This lever is the only switch on a toy car. Lowered, it bridges two AA cells; lifted, it stops the car. It swings flat against the inside of the cell tray's end wall.

From the pivot:

- Pivot: a brass eyelet, 2.6 mm across, with a spring washer 5.5 mm across on the side away from the wall. The washer's drag is about 60 N mm.
- Contact: a cell spring centred 15 mm to the side at the same height. Its base coil is 0.5 mm wire, 3 mm in radius, on a seat that holds it 0.35 mm off the wall. The lever slides under the coil's rising end and stops on the seat at 19° above level.
- Open position: 127°.
- Tray's side: 23.5 mm from the pivot. A child's finger must reach the lever from outside it.
- Current: 0.5 A, 2.1 A at most.

Edges must be safe for children. Yearly need: 20,000.

The lever must conduct, stay flat and slip under a 0.5 mm wire, so it is stamped from 0.5 mm DC01 steel and nickel-plated against rust. Brass would conduct better, but at 2 A over 15 mm that gains nothing.

It is 5.6 mm wide with round ends, and its far end is centred 27.5 mm from the pivot. When shut, it stands about 5 mm out beyond the tray's side for the finger. A 2.7 mm hole turns on the eyelet.

Steel this thin would bend under a finger. A rib 16 mm long is therefore pressed 0.4 mm up, away from the wall. It leaves a flat margin of 1.3 mm along each edge, and the lower margin is what enters the coil. At 0.5 mm it is 0.15 mm thicker than the gap behind the wire, so it lifts the coil by that much, and the cell's push on the spring presses the wire on to it.

The outer edges are tumbled to a 0.15 mm radius. That makes them safe to touch and helps the blade ride under the wire.

CAD program (FreeCAD, mm):

```python
"""Switch blade. The pivot is the origin; a pressed rib stiffens the lever, and its edge is blunt all round."""

import FreeCAD as App
import Part
from FreeCAD import Vector

EYELET_HOLE = 2.7
CONTACT_T = 0.5  # the blade; the spring's wire is as thick
BLADE_L, BLADE_W = 27.5, 5.6
BLADE_RIB_X, BLADE_RIB_L, BLADE_RIB_W, BLADE_RIB_H = 15.5, 16, 2.2, 0.4
BLADE_EDGE_R = 0.15  # tumbled


def slot(x1, x2, r, z):
    """Slot outline at height z, with its end arcs centred at x1 and x2."""
    return Part.Wire([
        Part.LineSegment(Vector(x1, -r, z), Vector(x2, -r, z)).toShape(),
        Part.Arc(Vector(x2, -r, z), Vector(x2 + r, 0, z), Vector(x2, r, z)).toShape(),
        Part.LineSegment(Vector(x2, r, z), Vector(x1, r, z)).toShape(),
        Part.Arc(Vector(x1, r, z), Vector(x1 - r, 0, z), Vector(x1, -r, z)).toShape(),
    ])


blade = Part.Face(slot(0, BLADE_L, BLADE_W / 2, 0)).extrude(Vector(0, 0, CONTACT_T))
rims = [e for e in blade.Edges if abs(e.CenterOfMass.z - CONTACT_T / 2) > CONTACT_T / 4]
blade = blade.makeFillet(BLADE_EDGE_R, rims)
blade = blade.cut(Part.makeCylinder(EYELET_HOLE / 2, CONTACT_T))

rib_x1 = BLADE_RIB_X - (BLADE_RIB_L - BLADE_RIB_W) / 2
rib_x2 = BLADE_RIB_X + (BLADE_RIB_L - BLADE_RIB_W) / 2
rib = Part.makeLoft([
    slot(rib_x1, rib_x2, BLADE_RIB_W / 2 + BLADE_RIB_H, 0),
    slot(rib_x1, rib_x2, BLADE_RIB_W / 2, BLADE_RIB_H),
], True, True)
blade = blade.fuse(rib.translated(Vector(0, 0, CONTACT_T))).cut(rib)

result = blade.removeSplitter()
Part.show(result)
```
